An indoor robot senses people through two round ports in its plastic nose. This part holds one ultrasonic transducer in its port.

- Transducer: 16 mm across, 12 mm long, 40 kHz. Its side must not pass vibration to the port's wall.
- Port: 19 mm across at its floor, opening outward by 0.6 degrees a side. The floor has a 14 mm hole for the transducer's pins, and the transducer's back rests there.
- The nose's outer surface crosses the port's axis about 19 mm from the floor. It slopes about 40 degrees from square, with the lower side further out.
- The part lines the port up to that surface, and holds itself and the transducer without screws or glue.
- Needed: 4,000 a year.

Something soft has to fill the 1.5 mm ring between transducer and port. I use tube of closed-cell EPDM sponge, 19.5 mm outside with a 2 mm wall. Solid EPDM won't do, because it keeps its volume: the tube's section is 110 mm² and the ring's only about 86, so along the transducer's 12 mm some 285 mm³ would be driven outward, and the mouth would stand about 2.6 mm out of the nose. Sponge gives way within itself. Squeezed from 2 to 1.5 mm, the wall grips both sides by friction, and the rubber keeps the 40 kHz vibration from the port's wall.

The part is a straight tube, so it is sawn from stock and needs no mould. The inner end is square and sits on the port's floor. The outer end is cut at 40 degrees, 19 mm out on the axis, and follows the nose: about 11 mm long at the top and 27 at the bottom. That slanted cut means it has to be turned the right way up when it is pressed in.

The part in CadQuery (millimetres):

```python
"""Sonar sleeve. Lines the port; its mouth is cut to the slope of the shell."""

import math
import cadquery as cq

SLEEVE_D, SLEEVE_WALL, SLEEVE_L, SLEEVE_BEVEL = 19.5, 2, 19, 40

rise = SLEEVE_D * math.tan(math.radians(SLEEVE_BEVEL))

# Side profile under the sloping mouth, wider than the tube
below_mouth = (
    cq.Workplane("YZ")
    .polyline([
        (-SLEEVE_D, 0),
        (SLEEVE_D, 0),
        (SLEEVE_D, SLEEVE_L - rise),
        (-SLEEVE_D, SLEEVE_L + rise),
    ])
    .close()
    .extrude(SLEEVE_D, both=True)
)

sleeve = (
    cq.Workplane("XY")
    .circle(SLEEVE_D / 2)
    .circle(SLEEVE_D / 2 - SLEEVE_WALL)
    .extrude(2 * SLEEVE_L)
    .intersect(below_mouth)
)

result = sleeve
```
